At each end of a stage's moving table a steel dust band, 26 wide and 0.15 thick, comes out from underneath and must be laid back on the body. Your part does that and closes the table's end.

Datum: the table's end face and underside. The table is 64 wide and 9 high, with M2.5 threads at ±26.5, 4 up. The body's top is 1 below the datum. The band leaves the table 2.2 above the body, falling at 9.5°, and magnets catch it once it is nearly down.

In an overrun a fixed clamp plate, 34 wide and 0.35 above the datum, comes to 14 from the end face, and its taller screw heads to 18.6. The band slides along the part at 500 mm/s, dry. 400 a year.

The steel band rubs on this piece without grease, so it is acetal, milled in three set-ups.

Underneath, a pad 36 wide slopes from 2.2 above the datum to 0.2 below it. A 20 radius eases the turn, so the band never meets an edge. At the low point the band is held 0.65 over the body and the magnets draw it down from there. Pressing it fully flat would pinch it between pad and body.

The pad ends 13 out. Beyond that the underside is raised to 0.8 across the same 36, which passes over the clamp plate with 0.45 to spare, and 1 on each side. The whole cap is 18 long, so it stops short of the clamp's screw heads.

It is 63 wide and 8 high, a little inside the table's outline. Two M2.5 screws sit in counterbores 7 deep. The top has a 32 wide scoop.

The part in build123d (millimetres):

```python
"""End cap. Closes the table's end and lays the strip down. Origin: middle of the lower edge that meets the table."""

from build123d import *

CLEARANCE = {2: 2.4, 2.5: 2.9, 3: 3.4, 4: 4.5, 5: 5.5}
COUNTERBORE = {2.5: 5, 3: 6, 4: 7.5, 5: 10}
END_W, END_L, END_H, END_R, END_EDGE, END_NOSE = 63, 18, 8, 2, 1.5, 3.5
SCOOP_W, SCOOP_FROM, SCOOP_DEEP = 32, 2, 4
PAD_W, PAD_DROP, PAD_FROM, PAD_END, PAD_RISE, PAD_R = 36, 0.2, 10.5, 13, 2.2, 20  # bends the strip down to 0.65 over the covers; the magnets do the rest
PAD_RELIEF = 0.8  # the nose passes over the rear clamp in an overrun
END_SCREW_X = 26.5
END_SCREW_Z = 4
END_SCREW_SINK = 7
UP = (0, 0, 1)
REAR = (0, 1, 0)
UNDER = (Align.CENTER, Align.CENTER, Align.MAX)


def both(corners):
    """The right half of a section, bottom to top, completed by its mirror image."""
    return corners + [(-u, v, r) for u, v, r in reversed(corners)]


def rectangle(u0, u1, v0, v1, radius=0):
    return [(u0, v0, radius), (u1, v0, radius), (u1, v1, radius), (u0, v1, radius)]


def outline(corners, plane=Plane.XY):
    """A sketch through corners (u, v, radius)."""
    with BuildSketch(plane) as sketch:
        Polygon(*[corner[:2] for corner in corners], align=None)
        for u, v, radius in corners:
            if radius:
                fillet(sketch.vertices().sort_by_distance((u, v, 0))[0], radius)
    return sketch.sketch


def facing(way, *points):
    """Places at the points, with z pointing that way, out of the work."""
    return [Plane(origin=point, z_dir=way).location for point in points]


def mirrored(x, y, z):
    return [(x, y, z), (-x, y, z)]


def hole(diameter, deep, lead_in=0):
    Cylinder(diameter / 2, deep, align=UNDER, mode=Mode.SUBTRACT)
    if lead_in:
        Cone(diameter / 2, diameter / 2 + lead_in, lead_in, align=UNDER, mode=Mode.SUBTRACT)


def counterbored(size, sink, deep):
    hole(COUNTERBORE[size], sink)
    hole(CLEARANCE[size], deep)


END_OUTLINE = both([(END_W / 2, 0, 0), (END_W / 2, END_L, END_R)])

pad = [(0, PAD_RISE, 0), (PAD_FROM, -PAD_DROP, PAD_R), (PAD_END, -PAD_DROP, 0), (PAD_END, PAD_RELIEF, 0), (END_L, PAD_RELIEF, 0), (END_L, PAD_RISE, 0)]
scoop = [(SCOOP_FROM, END_H, 0), (END_L, END_H - SCOOP_DEEP, 0), (END_L, END_H, 0)]
nose = [(END_L - END_NOSE, END_H, 0), (END_L, END_H - END_NOSE, 0), (END_L, END_H, 0)]
with BuildPart() as cap:
    extrude(outline(END_OUTLINE), END_H, dir=UP)
    chamfer(cap.edges().group_by(Axis.Z)[-1].filter_by(lambda edge: edge.center().Y > 0.1), END_EDGE)
    extrude(outline(rectangle(-PAD_W / 2, PAD_W / 2, 0, END_L)), PAD_RISE, dir=UP, mode=Mode.SUBTRACT)
    extrude(outline(pad, Plane.YZ), PAD_W / 2, both=True)
    extrude(outline(nose, Plane.YZ), END_W / 2, both=True, mode=Mode.SUBTRACT)
    extrude(outline(scoop, Plane.YZ), SCOOP_W / 2, both=True, mode=Mode.SUBTRACT)
    with Locations(*facing(REAR, *mirrored(END_SCREW_X, END_L, END_SCREW_Z))):
        counterbored(2.5, END_SCREW_SINK, END_L)

result = cap.part
```
